The two driven wheels of a 3.5 kg household robot need a grip on tile, wood and rugs, and on the edge of a 10 mm sill.

- Rim, centred on the wheel's axis: 20 wide, radius 29 in the middle and 28.6 at its edges, in ABS.
- The axle runs 35 mm over the floor.
- Room: a hood of radius 37.2 round the wheel, cut off at 36.3 above the axle and 36.2 behind it; 0.5 mm beside the rim on the outer side and 2 mm on the inner.
- Load: up to 17 N per wheel. Drive torque 0.25 N m, 0.8 at peak.
- It must not creep round the rim or walk off it, nor mark floors.
- 400,000 a year.

I mould the tyre in TPE straight over the rim. It bonds to ABS, so the drive torque passes without a key, and the rim's 0.4 mm crown keeps the tyre from walking sideways. At this number a second shot is cheaper than stretching on loose rings.

The axle height fixes the outer radius at 35 mm. Of the 6 mm over the rim, 3.5 mm is a closed band and 2.5 mm is tread. The tread has two rows of 20 blocks, each about 5 mm long at the top with gaps a little longer, so a block's edge can hook onto a sill.

The rows are staggered by half a pitch. One row's blocks meet the floor where the other has its gaps, which keeps the wheel from bumping along on hard floors. Each row drafts outward from the middle, where the mould parts. The tyre stays exactly as wide as the rim, because only 0.5 mm is free on the outer side.

The model, in CadQuery:

```python
"""Tyre."""

import math
import cadquery as cq

SIDES = (1, -1)  # the two ways along the wheel's axis
DRAFT = 0.6
WHEEL_R, WHEEL_W, RIM_R, TREAD_DEPTH, TREAD_BLOCKS = 35, 20, 29, 2.5, 20


def polar(r, angle, centre=(0, 0)):
    return centre[0] + r * math.cos(math.radians(angle)), centre[1] + r * math.sin(math.radians(angle))


def turned(profile, plane="XZ"):
    """A profile of (r, z) turned about z."""
    return cq.Workplane(plane).polyline(profile).close().revolve(360, (0, 0, 0), (0, 1, 0))


half, base = WHEEL_W / 2, WHEEL_R - TREAD_DEPTH
step = 360 / TREAD_BLOCKS
tyre = turned([(RIM_R - 0.4, -half), (base - 0.2, -half), (base, 0), (base - 0.2, half), (RIM_R - 0.4, half), (RIM_R, 0)])

# one tread block, narrowing from the middle of the tyre to its side
top_r = WHEEL_R - half * math.tan(math.radians(DRAFT))
block = (
    cq.Workplane("XY")
    .polyline([polar(base - 1, -0.3 * step), polar(WHEEL_R + 1, -0.22 * step), polar(WHEEL_R + 1, 0.22 * step), polar(base - 1, 0.3 * step)])
    .close()
    .extrude(half, taper=DRAFT)
    .intersect(turned([(0, 0), (WHEEL_R, 0), (top_r, half), (0, half)], "YZ"))
)

for way in SIDES:
    side_block = block if way > 0 else block.mirror("XY")
    blocks = (
        cq.Workplane("XY")
        .polarArray(0, step / 2 * (way < 0), 360, TREAD_BLOCKS)
        .eachpoint(lambda loc: side_block.val().moved(loc))
    )
    tyre = tyre.union(blocks)

result = tyre
```
